This piece hangs a drone's landing skid, a 25.4 mm aluminium tube, under a flat plate, with the tube level and its axis 15.7 mm below the plate's underside. M4 threads above the plate can be reached through holes at ±17 mm along the tube and ±24 mm across it, measured from the middle of the piece. In a hard landing the foot is pushed up with 500 N, about 225 mm outward from the middle of the piece; a bent skid must be replaceable on its own, the place is wet and dirty, and 1,200 pieces are needed a year.

A landing levers the saddle about its outer end: 500 N x 0.2 m = 100 N m. The inner pair of screws, 41 mm away, holds against that with about 1.2 kN each. This calls for a stiff flange, so I make it solid, 57 mm wide and 10 mm deep at the screws.

Everything else follows the tube, so the piece is a 48 mm slice of an aluminium 6063-T6 extrusion. A collar with a 4 mm wall hangs from the flange, and 2.9 mm of metal lies between bore and plate.

A 1.5 mm slit runs down from the bore between two lugs. Two M4 screws, 12 mm either side of the middle and 17 mm below the tube's axis, pinch it shut. One lug is drilled clear and the other tapped, so no nut is needed. With the plate's screws out and the pinch screws loose, the saddle should slide off a bent skid and be used again. With a bore of 25.4 mm like the tube it might stick, since that leaves no play for the extrusion's tolerance or for paint on the tube. So the bore is extruded at 25 mm, then machined to 25.6 mm before the slit is cut. Closing those 0.2 mm takes about 0.6 mm of the slit's 1.5 mm.

The model, in CadQuery:

```python
"""Skid saddle."""

import cadquery as cq

CLEAR = {3: 3.4, 4: 4.5, 5: 5.5, 6: 6.6, 8: 8.4}
CLAMP_L = 48
CLAMP_W = 57
CLAMP_BOLTS = [(x, y) for x in (-17, 17) for y in (-24, 24)]
SKID_D = 25.4
SADDLE_BORE = SKID_D + 0.2  # machined from 25 as extruded; the pinch screws take up the play
SADDLE_WALL, SADDLE_H, SADDLE_SLIT, SKID_DROP = 4, 10, 1.5, SKID_D / 2 + 3
PINCH_X, PINCH_DROP, PINCH_HALF, PINCH_EDGE = (-12, 12), 17, 10.5, 5  # the saddle's own lugs and screws


def along_skid(d):
    """A cylinder on the skid's axis, as long as the saddle."""
    return (
        cq.Workplane("YZ", origin=(-CLAMP_L / 2, 0, -SKID_DROP))
        .circle(d / 2)
        .extrude(CLAMP_L)
    )


def saddle_body():
    """A collar that hangs from a solid flange, with the lugs that pinch it underneath."""
    low = -SKID_DROP - PINCH_DROP - PINCH_EDGE
    upright = (True, True, False)
    flange = cq.Workplane("XY", origin=(0, 0, -SADDLE_H)).box(CLAMP_L, CLAMP_W, SADDLE_H, centered=upright)
    lugs = cq.Workplane("XY", origin=(0, 0, low)).box(CLAMP_L, 2 * PINCH_HALF, -low, centered=upright)
    above = cq.Workplane("XY").box(2 * CLAMP_L, CLAMP_W, SADDLE_H, centered=upright)
    return (
        along_skid(SADDLE_BORE + 2 * SADDLE_WALL)
        .cut(above)
        .union(flange)
        .union(lugs)
        .edges("|X")
        .filter(
            lambda e: e.Center().z < -1
            and abs(e.Center().y) > 1
            and abs(e.Center().z + SKID_DROP) > 1
        )
        .fillet(1.5)
        .cut(along_skid(SADDLE_BORE))
    )


slit = cq.Workplane("XY", origin=(0, 0, -3 * SKID_DROP)).box(
    2 * CLAMP_L, SADDLE_SLIT, 2 * SKID_DROP, centered=(True, True, False)
)
clamp_holes = cq.Workplane("XY").pushPoints(CLAMP_BOLTS).circle(CLEAR[4] / 2).extrude(-SADDLE_H)

pinch = [(x, -SKID_DROP - PINCH_DROP) for x in PINCH_X]
pinch_clear = cq.Workplane("XZ").pushPoints(pinch).circle(CLEAR[4] / 2).extrude(-(PINCH_HALF + 1))
pinch_thread = cq.Workplane("XZ").pushPoints(pinch).circle(4 / 2).extrude(PINCH_HALF + 1)

result = (
    saddle_body()
    .cut(slit)
    .cut(clamp_holes)
    .cut(pinch_clear)
    .cut(pinch_thread)
)
```
